This is the chassis of a 0.54 kg round floor robot, and all else stands on it. Heights are from the floor, x to the right and y ahead of the centre, in mm. A shell of 112 to 113 inside radius closes over it on six bosses at radius 100 that end 44 up. A swivelling wheel pair needs a round room 51.5 across at y 70, under a gearbox seated 29 up. Idler wheels of 28 turn on 2.5 × 24 pins at (±70, -55), 14 up. Brush spindles of 7 stand at (±65, 42), a 52 impeller at y -48, and a sprung cloth plate's 4.8 stems at (±36, -15.5). It also carries a suction mouth at y 37, an 18.6 × 68 cell at (-52, -17) and a 44 × 46 board at (72, -10). A tank's spout drips at (41, 11), 41 up. A UV lamp's board at (0, -96.5), 10.2 up, shines down through a 28 × 7 window and bears the charging socket, which opens to the rear over a sill 6.9 up. The drive motor's two-core lead is held at (44, 66), 27 up. Underside clearance is 5; 100,000 a year.

So many positions must agree that one moulding should hold them all, and 100,000 a year pays for the mould. ABS keeps its shape and takes tapping screws.

The floor is 1.5 mm thick, from 5 to 6.5 mm up, with a rim to 12 mm. What needs height rises from it as hollow, drafted shapes: the well for the swivel, 52.4 mm across at its foot, domes over the brushes, hoods with 1.5 mm round the idlers, and a spiral wall to 17 mm round the impeller. The six posts are hollow from below, so short screws reach the shell's bosses 44 mm up.

Each idler pin snaps past fingers that leave 2.06 mm for its 2.5 mm, and slits set the fingers free to bend. A pipe under the spout leads spilt water through to the floor. Ribs in line with the cell's ends take its blow in a fall.

The model, in CadQuery:

```python
"""Base."""

import math
import cadquery as cq

WALL = 1.8  # shell
THIN = 1.5  # inner mouldings
DRAFT = 0.7  # ribs, bosses and bores
LEAST_DRAFT = 0.55  # seams, bearings and screw holes
CORNER_R, ROOT_R = 0.7, 0.35  # inside corners: between walls, and at the roots of ribs
PLAY = 0.2  # running fits, on the diameter
SMALL, LARGE = 2.2, 2.6  # tapping screws
PILOT = 0.8  # of the screw's diameter
BOSS_D = {SMALL: 4.8, LARGE: 5.6}
THROUGH_D = {SMALL: 2.5, LARGE: 2.9}
BODY_R = 115
NOTCH_W = 9
SILL_Z = 6.9
ARC_R = 115.7
ARC_GAP = 0.2
DRAIN = (41, 11)
DOWNPIPE_D = 9.4
DOWNPIPE_Z = 46
BASE_Z, BASE_RIM_Z = 5, 12
FLOOR_Z = BASE_Z + THIN
BASE_R, BASE_FRONT_R, BASE_STEP_Y = BODY_R - WALL - 0.3, ARC_R - THIN - ARC_GAP - WALL - 0.3, 8
POST_R, POST_ANGLES, POST_Z, POST_BORE = 100, (0, 55, 125, 180, 235, 305), 44, 6.8
PAD_Y = -15.5
TOWER_X = 36
TOWER_BORE = 7.2
TOWER_Z = 24
STEM_D = 4.8
SWIVEL_Y, WELL_D, WELL_Z = 70, 52.4, 29
WHEEL_D = 28
AXLE_Z = WHEEL_D / 2
MOUNT_R, MOUNT_ANGLES, MOUNT_CORE_Z = 30, (0, 128, 228), 19
BRUSH_X = 65
BRUSH_Y = 42
RECESS_D = 42
RECESS_Z = 13
SPINDLE_D = 7
BELT_Z = 45
PULLEY_H = 3.8
PULLEY_Z = BELT_Z - PULLEY_H / 2
IDLER_X, IDLER_Y, PIN_D, PIN_L, POCKET_W = 70, -55, 2.5, 24, 11
FINGER_X, FINGER_W, FINGER_SLIT, FINGER_NIB = 9.8, 2.4, 1, 0.22
SLOT_W = 50
SLOT_L = 6
SLOT_Y = 37
FAN_Y = -48
SPIRAL = [(-2, 31), (3, 36)]  # centre's x and radius of the rear and the front half
EXHAUST_W, EXHAUST_Y, VENTS = 21, -40, 4
DECK_Z = 17
DUCT_SCREWS = [(-26, 49), (26, 49), (-23, -27)]
DECK_SCREW = (43, -24)
CELL_D = 18.6
CELL_X = -52
CELL_Y = -17
CELL_Z = 17
CRADLE_D, CRADLE_L, CRADLE_YS = 19.4, 69.6, (-42, 3)  # takes packs of up to 19 x 69.5; a foam cushion under the strap holds them
CELL_STOP_L, CELL_STOP_T = 20, 1.6  # a rib in line with each end of the cell takes its blow in a fall
STRAP_Y = -30
STRAP_SPAN = 29
BOARD_T, BOARD_HOLE = 1.6, 2.4
MAIN_AT = (72, -10)
MAIN_Z = 12.5
MAIN_SCREWS, MAIN_PEGS = [(-18, -19), (18, 19)], [(18, -19), (-18, 19)]
LAMP_Y = -96.5
LAMP_Z = 10.2
LAMP_SCREW_X = 20.5
WINDOW_W, WINDOW_L = 28, 7
WIRE_D = 1.2
DRIVE_FORK = (44, 66, 27)


def polar(r, angle, about=(0, 0)):
    return about[0] + r * math.cos(math.radians(angle)), about[1] + r * math.sin(math.radians(angle))


def both_sides(x, y):
    return [(-x, y), (x, y)]


def shifted(places, by):
    return [(x + by[0], y + by[1]) for x, y in places]


def lean(height, angle=DRAFT):
    return height * math.tan(math.radians(angle))


POSTS = [polar(POST_R, a) for a in POST_ANGLES]
MOUNTS = [polar(MOUNT_R, a) for a in MOUNT_ANGLES]
BRUSHES, IDLERS = both_sides(BRUSH_X, BRUSH_Y), both_sides(IDLER_X, IDLER_Y)
TOWERS = both_sides(TOWER_X, PAD_Y)
STRAP_SCREWS = shifted(both_sides(STRAP_SPAN / 2, 0), (CELL_X, STRAP_Y))
SWIVEL = (0, SWIVEL_Y)
FAN = (0, FAN_Y)


def prism(outline, root, tip, draft=DRAFT):
    """The outline at height root, drawn to height tip and narrowing on the way."""
    solid = cq.Workplane("XY").placeSketch(outline).extrude(abs(tip - root), taper=draft)
    if (solid.val().Center().z > 0) != (tip > root):
        solid = solid.mirror("XY")
    return solid.translate((0, 0, root))


def cones(places, root, tip, d, draft=DRAFT):
    """Round pegs, d across at the root."""
    h, low = abs(tip - root), min(root, tip)
    if not draft:
        return cq.Workplane("XY").newObject([cq.Solid.makeCylinder(d / 2, h, cq.Vector(x, y, low)) for x, y in places])
    r_low, r_high = d / 2, d / 2 - lean(h, draft)
    if tip < root:
        r_low, r_high = r_high, r_low
    return cq.Workplane("XY").newObject([cq.Solid.makeCone(r_low, r_high, h, cq.Vector(x, y, low)) for x, y in places])


def bosses(places, root, tip, screw):
    return cones(places, root, tip, BOSS_D[screw] + 2 * lean(abs(tip - root)))


def pilots(places, mouth, end, screw):
    bore = cones(places, mouth, end, PILOT * screw, LEAST_DRAFT)
    return bore.add(cones(places, mouth, mouth + math.copysign(0.3, end - mouth), PILOT * screw + 0.5, 45))


def plate(w, l, r=0, at=(0, 0), turn=0):
    """A rectangle with corners of radius r."""
    outline = cq.Sketch().push([at]).rect(w, l, turn).reset()
    return outline.vertices().fillet(r).reset() if r > 0 else outline


def level(edges, z):
    """Those of the edges that lie flat at this height."""
    return [e for e in edges if all(abs(e.positionAt(t).z - z) < 0.001 for t in (0, 0.5, 1))]


def blunt(rooms, z, r=CORNER_R):
    """The rooms with their edges at height z rounded."""
    return rooms.newObject([room.fillet(r, level(room.Edges(), z)) for room in rooms.vals()])


def join(body, piece, r=1, upright=True):
    """Adds the piece and rounds the corners in which it meets the body, or only the upright ones."""
    whole = body.union(piece)
    old = body.edges().vals() + piece.edges().vals()
    corners = cq.Compound.makeCompound(whole.edges().vals()).cut(*old).Edges()
    if upright:
        corners = [e for e in corners if e.BoundingBox().zlen > 3]
    return whole.newObject(corners).fillet(r)


def ribs(runs, root, tip, t=1.3):
    bars = [prism(plate(math.dist(a, b), t, 0, ((a[0] + b[0]) / 2, (a[1] + b[1]) / 2),
                        math.degrees(math.atan2(b[1] - a[1], b[0] - a[0]))), root, tip).val() for a, b in runs]
    return cq.Workplane(obj=cq.Compound.makeCompound(bars))


def fork(at, turn, root, cores):
    """A post from the height root whose slot pinches a lead on edge; the lead runs through at, along the angle turn."""
    (x, y, z), half = at, cores * (WIRE_D + 0.1) / 2
    way = math.copysign(1, z - root)
    tip = z + way * (half + 1.5)
    return (
        prism(plate(2.6, 6, 0.5, (x, y), turn), root, tip)
        .cut(prism(plate(4, WIRE_D + 0.05, 0, (x, y), turn), tip, z - way * half))
        .cut(prism(plate(5, WIRE_D + 0.9, 0, (x, y), turn), tip, tip - way * 0.8, 30))
    )


def lying(d, length, at, along=(1, 0, 0)):
    """A level cylinder with its middle at the given point."""
    return cq.Solid.makeCylinder(d / 2, length, cq.Vector(*at) - cq.Vector(*along) * (length / 2), cq.Vector(*along))


def idler_hood(grow=0):
    """The room of one idler about its own axis, from the base's underside up."""
    r, foot = WHEEL_D / 2 + 1.5 + grow, BASE_Z - 1 + 2 * bool(grow)
    knee = (r * math.cos(math.radians(3)), AXLE_Z + r * math.sin(math.radians(3)))
    heel = (knee[0] + lean(knee[1] - foot, 3), foot)
    return (
        cq.Workplane("YZ")
        .moveTo(-knee[0], knee[1])
        .lineTo(-heel[0], foot)
        .lineTo(*heel)
        .lineTo(*knee)
        .threePointArc((0, AXLE_Z + r), (-knee[0], knee[1]))
        .close()
        .extrude(POCKET_W, both=True)
        .intersect(prism(plate(POCKET_W + 2 * grow + 0.4, 4 * r), BASE_Z - 1, AXLE_Z + r + 1))
        .edges()
        .filter(lambda e: abs(e.positionAt(0.5).x) > 1 and e.positionAt(0.5).z > foot + 1)
        .fillet(CORNER_R + grow)
    )


def pin_slot():
    """A round seat at the top of a slot; two pairs of fingers snap in under the pin."""
    nib, low = PIN_D / 2 - FINGER_NIB, AXLE_Z - 1.1
    slot = (
        cq.Workplane("YZ")
        .polyline([(-1.7, BASE_Z - 1), (1.7, BASE_Z - 1), (PIN_D / 2 + 0.03, AXLE_Z), (-PIN_D / 2 - 0.03, AXLE_Z)])
        .close()
        .extrude(PIN_L, both=True)
    )
    for x in (-FINGER_X, FINGER_X):
        for s in (-1, 1):
            slot = slot.cut(
                cq.Workplane("YZ", origin=(x, 0, 0))
                .polyline([(s * 1.6, low - 2), (s * nib, low), (s * nib, AXLE_Z), (s * 1.6, AXLE_Z)])
                .close()
                .extrude(FINGER_W / 2 + 0.2, both=True)
            )
    return slot.union(lying(PIN_D, 2 * PIN_L, (0, 0, AXLE_Z))).intersect(prism(plate(PIN_L + 0.7, 8), BASE_Z - 1, AXLE_Z + 3))


def spiral(grow=0):
    """The fan's scroll and its exhaust, about the fan's axis. The impeller turns clockwise, seen from above."""
    (x0, r0), (x1, r1) = SPIRAL
    right, inner = x1 + r1 + grow, x1 + r1 - EXHAUST_W - grow
    tongue = (inner, -math.sqrt((r0 + grow) ** 2 - (inner - x0) ** 2))
    outline = (
        cq.Workplane("XY")
        .moveTo(*tongue)
        .lineTo(inner, EXHAUST_Y - grow)
        .lineTo(right, EXHAUST_Y - grow)
        .lineTo(right, 0)
        .threePointArc((x1, r1 + grow), (x0 - r0 - grow, 0))
        .threePointArc((x0, -r0 - grow), tongue)
        .close()
    )
    return (
        cq.Sketch()
        .face(outline.val())
        .reset()
        .vertices(cq.selectors.NearestToPointSelector((*tongue, 0)))
        .fillet(2.5 - grow)
        .reset()
    )


def slot_outline(grow=0):
    return plate(SLOT_W + 2 * grow, SLOT_L + 2 * grow, 2 + grow, (0, SLOT_Y))


def underside_rooms():
    """What the mould's lower half forms: the wheel well, the brush recesses, the idler pockets, the screw wells, the pad's towers and the downpipe."""
    hood, slot = idler_hood(), pin_slot()
    rooms = cones([SWIVEL], BASE_Z - 1, WELL_Z, WELL_D)
    rooms.add(blunt(cones(BRUSHES, BASE_Z - 1, RECESS_Z, RECESS_D + 0.5, 12), RECESS_Z))
    for at in IDLERS:
        rooms.add(hood.translate((*at, 0))).add(slot.translate((*at, 0)))
    rooms.add(blunt(cones(POSTS, BASE_Z - 1, POST_Z - WALL, POST_BORE), POST_Z - WALL, ROOT_R))
    rooms.add(cones(shifted(MOUNTS, SWIVEL), BASE_Z - 1, MOUNT_CORE_Z, 3.4))
    rooms.add(blunt(cones(TOWERS, BASE_Z - 1, TOWER_Z, TOWER_BORE, LEAST_DRAFT), TOWER_Z, ROOT_R))
    rooms.add(cones(TOWERS, BASE_Z - 1, BASE_Z + 0.6, TOWER_BORE + 3, 45))
    rooms.add(cones([DRAIN], BASE_Z - 1, DOWNPIPE_Z - 1, DOWNPIPE_D, LEAST_DRAFT))
    return rooms


mounts, fan_screws = shifted(MOUNTS, SWIVEL), shifted([*DUCT_SCREWS, DECK_SCREW], FAN)
main_screws, main_pegs, lamp_screws = shifted(MAIN_SCREWS, MAIN_AT), shifted(MAIN_PEGS, MAIN_AT), both_sides(LAMP_SCREW_X, LAMP_Y)
root = FLOOR_Z - 0.5

keep = plate(3 * BODY_R, BODY_R + BASE_STEP_Y, 0, (0, (BASE_STEP_Y - BODY_R) / 2))
tray = (
    cones([(0, 0)], BASE_Z, BASE_RIM_Z, 2 * BASE_R, 2)
    .intersect(prism(keep, BASE_Z - 1, BASE_RIM_Z + 1))
    .union(cones([(0, 0)], BASE_Z, BASE_RIM_Z, 2 * BASE_FRONT_R, 2))
    .cut(cones([(0, 0)], BASE_RIM_Z, FLOOR_Z, 2 * (BASE_FRONT_R - THIN)))
)
scroll = prism(spiral(THIN), root, DECK_Z).cut(prism(spiral(lean(DECK_Z - FLOOR_Z)), DECK_Z, root - 1))
cradle = ribs([((CELL_X - CRADLE_D / 2 - 2, y), (CELL_X + CRADLE_D / 2 + 2, y)) for y in CRADLE_YS], root, CELL_Z - 2).cut(
    lying(CRADLE_D, CRADLE_L, (CELL_X, CELL_Y, CELL_Z + (CRADLE_D - CELL_D) / 2), (0, 1, 0))
)

base = tray.union(scroll.translate((*FAN, 0))).union(cradle)
base = base.union(cones([SWIVEL], root, WELL_Z, WELL_D + 2 * THIN))
base = join(base, bosses(mounts, root, WELL_Z, LARGE))
base = base.union(cones(BRUSHES, root, RECESS_Z + THIN, RECESS_D + 2 * THIN - 0.3, 12))
base = base.newObject(level(base.edges().vals(), RECESS_Z + THIN)).fillet(CORNER_R + THIN)
base = join(base, cones(BRUSHES, RECESS_Z + 1, PULLEY_Z - 0.1, SPINDLE_D + 3.6), CORNER_R, upright=False)
hood = idler_hood(THIN)
for at in IDLERS:
    base = base.union(hood.translate((*at, 0)))
base = base.union(cones(POSTS, root, POST_Z + THIN, POST_BORE + 2 * THIN + 0.1))
base = join(base, ribs([(polar(POST_R + 3.8, a), polar(BASE_FRONT_R - 1, a)) for a in POST_ANGLES], root, BASE_RIM_Z - 0.5))
base = join(base, ribs([((s * 26, SWIVEL_Y - 8), (s * (BRUSH_X - 19), BRUSH_Y + 6)) for s in (-1, 1)]
                       + [((s * (IDLER_X - 2), IDLER_Y - 15), polar(BASE_FRONT_R - 1, 270 + s * 45)) for s in (-1, 1)],
                       root, BASE_RIM_Z - 1))
base = join(base, bosses(fan_screws, root, DECK_Z, LARGE))
base = base.union(cones(TOWERS, root, TOWER_Z + THIN, TOWER_BORE + 2 * THIN, LEAST_DRAFT))
base = base.union(cones([DRAIN], root, DOWNPIPE_Z, DOWNPIPE_D + 2.6, LEAST_DRAFT))  # leads spilt water from the tank's tray to the floor
base = base.union(bosses(STRAP_SCREWS, root, CELL_Z, SMALL))
base = join(base, ribs([((CELL_X, CELL_Y + s * CRADLE_L / 2), (CELL_X, CELL_Y + s * (CRADLE_L / 2 + CELL_STOP_L))) for s in (-1, 1)],
                       root, CELL_Z - 4, CELL_STOP_T))  # end stops; the front one runs into the brush's dome
base = base.union(bosses(main_screws, root, MAIN_Z, SMALL))
base = base.union(cones(main_pegs, root, MAIN_Z, 3.8))
base = base.union(cones(main_pegs, MAIN_Z, MAIN_Z + BOARD_T + 0.5, BOARD_HOLE - PLAY, 4))
base = base.union(bosses(lamp_screws, root, LAMP_Z, SMALL))
base = base.union(fork(DRIVE_FORK, 90, root, 2))
for at in IDLERS:
    base = base.union(prism(plate(PIN_L + 3.5, PIN_D + 3.2, 1, at), root, AXLE_Z + 3))

# the corners along the floor, and those between the pins' blocks and the idlers' hoods
corners = level(base.edges().vals(), FLOOR_Z)
for x, y in IDLERS:
    corners += base.edges(cq.selectors.BoxSelector((x - 8, y - 4, FLOOR_Z + 1), (x + 8, y + 4, AXLE_Z + 4))).vals()
base = base.newObject(corners).fillet(CORNER_R)

base = base.cut(prism(plate(NOTCH_W + 5, 8, 0, (0, -BASE_R)), BASE_RIM_Z + 1, FLOOR_Z))
base = base.union(prism(plate(NOTCH_W - 0.5, 4, 0, (0, 2.15 - BODY_R)), BASE_Z, SILL_Z))  # the sill of the charging socket
base = base.cut(underside_rooms())
for at in [finger for idler in IDLERS for finger in shifted(both_sides(FINGER_X, 0), idler)]:  # sets the fingers free
    base = base.cut(prism(plate(FINGER_W + FINGER_SLIT, 8, 0, at), AXLE_Z + 4, AXLE_Z - 0.3))
    for slit in shifted(both_sides((FINGER_W + FINGER_SLIT) / 2, 0), at):
        base = base.cut(prism(plate(FINGER_SLIT + 0.2, 8, 0, slit), AXLE_Z + 4, FLOOR_Z, LEAST_DRAFT))
base = base.cut(cones(BRUSHES, PULLEY_Z, RECESS_Z - 0.5, SPINDLE_D + PLAY + 0.1, LEAST_DRAFT))
base = base.cut(cones(POSTS, POST_Z + THIN, POST_Z, BOSS_D[LARGE] + 0.8, 8))
base = base.cut(cones(POSTS, POST_Z, POST_Z - WALL, THROUGH_D[LARGE], 0))
base = base.cut(cones(TOWERS, TOWER_Z, TOWER_Z + THIN, STEM_D + 0.3, 0))
base = base.cut(cones([DRAIN], DOWNPIPE_Z, DOWNPIPE_Z - 1,
                      DOWNPIPE_D - 2 * lean(DOWNPIPE_Z - BASE_Z, LEAST_DRAFT) + 2 * lean(1, 20), 20))
base = base.cut(prism(slot_outline(THIN + 0.05), FLOOR_Z, BASE_Z, 0))
base = base.cut(prism(plate(WINDOW_W, WINDOW_L, 2, (0, LAMP_Y)), FLOOR_Z, BASE_Z, 0))
for k in range(VENTS):
    vent = (sum(SPIRAL[1]) - EXHAUST_W / 2, FAN_Y + EXHAUST_Y + 3 + 4.8 * k)
    base = base.cut(prism(plate(EXHAUST_W - 3, 3.2, 1, vent), FLOOR_Z, BASE_Z, 0))
base = base.cut(pilots(mounts, WELL_Z, MOUNT_CORE_Z, LARGE))
base = base.cut(pilots(fan_screws, DECK_Z, FLOOR_Z + 1.5, LARGE))
base = base.cut(pilots(STRAP_SCREWS, CELL_Z, FLOOR_Z, SMALL))
base = base.cut(pilots(main_screws, MAIN_Z, FLOOR_Z, SMALL))
base = base.cut(pilots(lamp_screws, LAMP_Z, BASE_Z, SMALL))

result = base
```
